A small latch shaft holds a switch closed, and this lever turns it. Seen from the front, with the shaft's axis as datum and angles anticlockwise from the right:

- The shaft's journal is 10 mm in diameter. It is free for 12.3 mm between a fixed plate and a shoulder.
- A trip toe, 3 to 15 mm behind that plate, pushes a round nose of 4 mm radius, centred at 30 mm radius. It moves the nose's centre from 231° (latched) to 211° (released) with up to 100 N.
- A cam rim, 8 to 16 mm behind the plate, holds the lever released by touching a nose of 4 mm radius, centred at 25 mm radius and 65°. When the cam has passed, the lever must swing 20° anticlockwise.
- A 12 N spring pulls upward on a 5 mm pin at 22 mm radius and −10°.

The lever must not slip on its shaft. 600 a year.

Three neighbours meet this lever at three angles, so it becomes a hub with three arms in one flat outline, laser cut from S235.

Thickness comes first. At 12 mm the lever fills the free journal and overlaps the toe by about 9 mm and the cam by about 4. A thin plate against the fixed plate would miss the cam altogether.

The finger and the feeler are 8 mm wide with round ends, so contact stays smooth as they swing. At the hub the finger sees 100 N x 20 mm = 2 N·m, which is 16 MPa. The tail is 11 wide round its 5 mm pin hole.

The hub is 20 in diameter round a reamed 10 mm bore. A 3 mm cross hole for a spring pin fixes it to the shaft. The hole runs out between the arms, where a drill and a punch can reach. The lever is zinc plated.

The part in build123d (millimetres):

```python
"""Latch lever. The toe pushes its finger, its feeler rides on the hold-off cam, and a spring pulls its tail.

The shaft's axis is Z; z = 0 is the back face, at the shaft's shoulder, and +Z points to the front.
The outline is turned 122.5 degrees clockwise from the brief's angles, so that the cross hole lies along X.
"""

import math
from build123d import *

def polar(radius, angle):
    return Vector(radius * math.cos(math.radians(angle)), radius * math.sin(math.radians(angle)))


def bearing(way):
    return math.degrees(math.atan2(way.Y, way.X))


LEVER_T = 12
HEIGHT = 2250
HALF_JOURNAL = 10
LATCH_ANGLE = -62
HALF_REST = 4.5
ANCHOR_D = 5
FINGER = polar(30, 211)
FEELER = polar(25, 65)
FINGER_TAIL = polar(22, -10)
TOE_D = 8
PLANES = {"x": (Plane.YZ, 1), "y": (Plane.XZ, -1), "z": (Plane.XY, 1)}
ORIGIN = Vector(0, 0)


def circles(d, *centres):
    with BuildSketch() as sketch:
        with Locations(*centres or [ORIGIN]):
            Circle(d / 2)
    return sketch.sketch


def arm(start, end, d, end_d=None):
    """Two circles and their tangents: a lever, a link or a slot."""
    start, end, end_d = Vector(start), Vector(end), end_d or d
    way, spread = bearing(end - start), math.degrees(math.acos((d - end_d) / 2 / (end - start).length))
    with BuildSketch() as sketch:
        with BuildLine():
            heel = ThreePointArc(*(start + polar(d / 2, way + angle) for angle in (spread, 180, -spread)))
            nose = ThreePointArc(*(end + polar(end_d / 2, way + angle) for angle in (-spread, 0, spread)))
            Line(heel @ 1, nose @ 0)
            Line(nose @ 1, heel @ 0)
        make_face()
    return sketch.sketch


def pad(sketch, axis, start, end, mode=Mode.ADD):
    """Extrudes a sketch between two places on an axis."""
    plane, sign = PLANES[axis]
    extrude(plane.offset(sign * min(start, end)) * sketch, amount=abs(end - start), dir=plane.z_dir * sign, mode=mode)


def cut(sketch, axis="z", start=-HEIGHT, end=HEIGHT):
    pad(sketch, axis, start, end, Mode.SUBTRACT)


def pinned_lever(sketch, bore, pin=6, reach=30):
    with BuildPart() as piece:
        pad(sketch - circles(bore), "z", 0, LEVER_T)
        cut(circles(pin, (0, LEVER_T / 2)), "x", -reach, reach)
    return piece.part


HALF_SET = LATCH_ANGLE + 90 + HALF_REST

sketch = circles(20) + arm(ORIGIN, FINGER, TOE_D) + arm(ORIGIN, FEELER, TOE_D) + arm(ORIGIN, FINGER_TAIL, 11) - circles(ANCHOR_D, FINGER_TAIL)

result = pinned_lever(Rot(Z=-HALF_SET - 90) * sketch, HALF_JOURNAL, pin=3)
```
